The upper lip of a robot's mouth, a soft silicone loop, needs two fixed points in the middle of the face. Heights count from the head frame's underside and depths from the front of the bar behind, which offers M4 threads at x ±14.3, 3.6 mm up. The lip's two eyelets turn on 4 mm sleeves, each held by an M2 screw, at x ±7.1, 9 mm down, and the sleeves' seats must lie 11 mm forward. When shut, the jaw below comes up to 22 mm under the datum. Allow 10 N of sideways pull on each eyelet, about 2 mm in front of its seat. The part is in full view; ten are made a year.

Two pins must stand 11 mm in front of a bar and keep still under 10 N. A thin plate with two posts does that in one print. I print it solid in PETG on its back, in fine layers, so its visible front and posts need no supports.

- **Plate:** 34 mm wide and 3.5 mm thick. It ends 20.7 mm below the datum, just over 1 mm above the shut jaw.
- **Ears:** 9.6 mm round the M4 holes, which lie at the plate's upper edge; they leave 2.5 mm of wall and blend into that edge.
- **Posts:** 7 mm across, with a melted-in M2 insert in each end. The pull bends them across the layers, the weak way, but 10 × 9.7 mm at the root makes only 3 MPa.
- **Front edge:** a 0.6 mm chamfer, since people see and touch it.

The model, in build123d:

```python
"""Lip plate. Origin on its back face, at the height of the frame's underside."""

import math
from build123d import *

Y = Vector(0, 1, 0)
CUT = Mode.SUBTRACT
CLEAR = {2: 2.4, 2.5: 2.9, 3: 3.4, 4: 4.5}  # screw holes in prints and folded sheet
INSERT_L = {2: 4, 2.5: 4, 3: 4, 4: 6}  # heat-set, drawn as melted into their catalogue hole of d + 1; the knurl is about 0.5 larger
PLATE_Y, PLATE_T, PLATE_W, PLATE_ZS, PLATE_SCREW, PLATE_EAR = -83, 3.5, 34, (-20.7, 3.8), (14.3, 3.6), 9.6
LIP_Y = -94
LIP_BOSS = 6.5
UPPER_EYELET = (7.1, -9)


def front(y):
    """Sketch plane for x and z, facing the viewer."""
    return Plane.XZ.offset(-y)


def both(*half):
    """The corners of a symmetric outline, from those of its right half."""
    return [*half, *((-u, *rest) for u, *rest in half[::-1])]


def polygon(corners):
    """A face through corners (u, v), or (u, v, radius) where one is rounded."""
    face = Face(Wire.make_polygon([corner[:2] for corner in corners]))
    for u, v, *radius in corners:
        if radius:
            face = face.fillet_2d(radius[0], [min(face.vertices(), key=lambda p: math.hypot(p.X - u, p.Y - v))])
    return face


def outline(corners, mode=Mode.ADD):
    add(polygon(corners), mode=mode)


def boss(d, start, way, length, mode=Mode.ADD):
    add(Solid.make_cylinder(d / 2, length, Plane(start, z_dir=way)), mode=mode)


def bore(d, mouth, way, depth, lead=0.0):
    """A hole from its mouth along way, with a lead-in chamfer."""
    boss(d, mouth, way, depth, CUT)
    if lead:
        add(Solid.make_cone(d / 2 + lead, d / 2, lead, Plane(mouth, z_dir=way)), mode=CUT)


def insert_hole(size, mouth, way, spare=2):
    bore(size + 1, mouth, way, INSERT_L[size] + spare)


with BuildPart() as part:
    with BuildSketch(front(0)) as plate:
        outline(both((PLATE_W / 2, PLATE_ZS[0], 5), (PLATE_W / 2, PLATE_ZS[1])))
        with Locations(*[(s * PLATE_SCREW[0], PLATE_SCREW[1]) for s in (-1, 1)]):
            Circle(PLATE_EAR / 2)
        fillet(plate.vertices().sort_by_distance((0, PLATE_ZS[1], 0))[:2], 2)  # the ears blend into the top edge
    extrude(amount=PLATE_T)
    chamfer(part.faces().sort_by(Axis.Y)[0].edges(), 0.6)
    for s in (-1, 1):
        boss(LIP_BOSS + 0.5, (s * UPPER_EYELET[0], 0, UPPER_EYELET[1]), -Y, PLATE_Y - LIP_Y)
        insert_hole(2, (s * UPPER_EYELET[0], LIP_Y - PLATE_Y, UPPER_EYELET[1]), Y)
        bore(CLEAR[4], (s * PLATE_SCREW[0], 0, PLATE_SCREW[1]), -Y, PLATE_T)

result = part.part
```
